- One of two equal cheeks of the crank that snaps an isolator open and shut. They sit on one hub and hold one pin between them.
- Datum: the crank's axis, with the arm hanging straight down at mid-travel.
- Hub: mild steel, 25.4 mm across, joined to the arm for good.
- Pin: 10 mm, 45 mm from the axis, held tight. Between the cheeks it carries a spring rod and the roller that drives the contacts.
- Two steel pillars, 15.9 mm across, stand 33.5 mm to each side of the axis and 4.7 below it. The arm's flanks must meet them at 48 degrees either way, 8 past the normal end of travel.
- Loads: spring up to 965 N along the arm. If a contact has welded, the hand's 250 N at 134 mm is held at the roller: 33.5 N m.
- Indoors. 1,200 a year.

The pillars set the width. With the arm turned 48 degrees, a pillar's centre lies 18.9 mm from the arm's middle line. Less its radius of 7.9, that leaves 11, so the arm is 22 mm wide with straight flanks.

The welded contact is the hardest case: 33.5 N m at 45 mm is 744 N. Even if one cheek took it all, the section where the arm leaves the hub's ring, 30 mm from the pin, would see 744 × 30 / (4.76 × 22² / 6) = 58 MPa, and the spring's 965 N adds 9. S235 plate of 4.76 mm bears that easily, and it welds well to the hub.

A ring 6 mm wide surrounds the 25.5 mm hub hole and gives the weld its seat. It passes the pillars with 7 mm to spare. The pin's hole also has 6 mm of steel around it. It is drilled and reamed to 10 mm, since a laser-cut hole would not hold a pressed pin reliably.

The outline is laser cut. Zinc plating follows the welding.

The part in CadQuery (millimetres):

```python
"""Crank arm."""

import cadquery as cq

CRANK_R = 45
CRANK_PIN = 10
CRANK_T = 4.76
CRANK_HALF = 11
HUB_D = 25.4

arm = (
    cq.Workplane("XY")
    .circle(HUB_D / 2 + 6)
    .extrude(CRANK_T)
    .union(
        cq.Workplane("XY")
        .center(0, -CRANK_R / 2)
        .slot2D(CRANK_R + 2 * CRANK_HALF, 2 * CRANK_HALF, 90)
        .extrude(CRANK_T)
    )
)
arm = arm.cut(cq.Workplane("XY").circle((HUB_D + 0.1) / 2).extrude(CRANK_T))
arm = arm.cut(cq.Workplane("XY").center(0, -CRANK_R).circle(CRANK_PIN / 2).extrude(CRANK_T))

result = arm
```
